- Carries half of a small bird drone's head, about 0.5 g in all, and must let the head give when it hits a wall.
- Datum: the axis of its upright fixing screw, at the seat's top. Directions: forward, outboard (right), up.
- Screw: 1 mm thread with a 2.4 mm flange, clamping down on the seat.
- Head: a blind hole 0.5 mm across and 3 mm deep, glued. Its mouth is 14.1 mm forward, 1.75 outboard and 18.0 up. It opens aft and runs forward, rising 10 degrees.
- The wings shake the frame at 17.5 Hz; the head must ring at more than twice that.
- An identical load goes through a second support on the left.
- 20,000 a year.

The frequency and the bump pull opposite ways: the head must ring above 35 Hz, yet yield to a wall. A bent spring wire of 0.45 mm does both. By estimate the head rings at 41 Hz on its two wires, which a shake test should confirm.

The wire enters the head's hole by 2.9 mm and leaves it straight for nearly 4 mm. It then slopes down and aft to a knee 5.5 mm behind the screw and 5 above the seat. It drops to a heel 7 mm behind the screw and comes forward again at the seat's height. This detour gives it free length to bend in, which a straight strut would not have.

It ends in an open eye of 0.8 mm mean radius, wrapped 250 degrees. That passes the 1 mm screw and lies wholly under the 2.4 mm flange. All other bends have a 0.9 mm radius, twice the wire.

The part in CadQuery (millimetres):

```python
"""Right head wire. X runs aft, Y outboard and Z up; the brief's datum, the screw's axis at the seat's top, lies at (5, 4.1, 4)."""

from math import cos, radians, sin, tan
import cadquery as cq

END_PLAY = 0.1
WIRE_SCREW_X, WIRE_SCREW_Y, WIRE_SEAT_Z = 5, 4.1, 4
HEAD_X = -12.3
HEAD_Z = 15.5
HEAD_PITCH = 10
HEAD_R = 8.4
RIB_ANGLE = 40
STUB_R = HEAD_R + 0.7
STUB_L = 2
STUB_DEPTH = 3
HEAD_WIRE_D, HEAD_WIRE_HEEL, HEAD_WIRE_NECK, WIRE_EYE_R, WIRE_EYE_WRAP, WIRE_BEND_R = 0.45, 12, 4, 0.8, 250, 0.9  # the head rings at over twice the beat
HEAD_KNEE_X, HEAD_KNEE_Z = 10.5, 9
SIDES = (-1, 1)


def polar(radius, angle):
    return (radius * cos(radians(angle)), radius * sin(radians(angle)))


def bent_line(*corners):
    """Straights and bends of a wire, in order."""
    corners, edges = [cq.Vector(c) for c in corners], []
    start = corners[0]
    for corner, after in zip(corners[1:], corners[2:]):
        into, out = (corner - start).normalized(), (after - corner).normalized()
        setback = WIRE_BEND_R * tan(into.getAngle(out) / 2)
        bend_start, bend_end = corner - into * setback, corner + out * setback
        edges += [cq.Edge.makeLine(start, bend_start), cq.Edge.makeTangentArc(bend_start, into, bend_end)]
        start = bend_end
    return edges + [cq.Edge.makeLine(start, corners[-1])]


STUBS = [polar(STUB_R, 90 + side * RIB_ANGLE) for side in SIDES]
HEAD_PLANE = cq.Plane(origin=(HEAD_X, 0, HEAD_Z), xDir=(0, -1, 0), normal=(-cos(radians(HEAD_PITCH)), 0, sin(radians(HEAD_PITCH))))


def head_wire_path(side):
    """From the head's rib down to a knee and a heel, and forward to an eye under the screw."""
    stub, z = STUBS[side > 0], WIRE_SEAT_Z + HEAD_WIRE_D / 2
    y = side * (WIRE_SCREW_Y + WIRE_EYE_R)
    eye = [cq.Vector(WIRE_SCREW_X, side * WIRE_SCREW_Y, z) + cq.Vector(*polar(WIRE_EYE_R, side * (90 + WIRE_EYE_WRAP * k / 2)), 0) for k in range(3)]
    return bent_line(HEAD_PLANE.toWorldCoords((*stub, STUB_DEPTH - STUB_L - END_PLAY)), HEAD_PLANE.toWorldCoords((*stub, -STUB_L - HEAD_WIRE_NECK)),
                     (HEAD_KNEE_X, -stub[0], HEAD_KNEE_Z), (HEAD_WIRE_HEEL, y, z), eye[0]) + [cq.Edge.makeThreePointArc(*eye)]


path = head_wire_path(1)
diameter = HEAD_WIRE_D

result = (
    cq.Workplane(cq.Plane(origin=path[0].startPoint(), normal=path[0].tangentAt(0)))
    .circle(diameter / 2)
    .sweep(cq.Wire.assembleEdges(path))
)
```
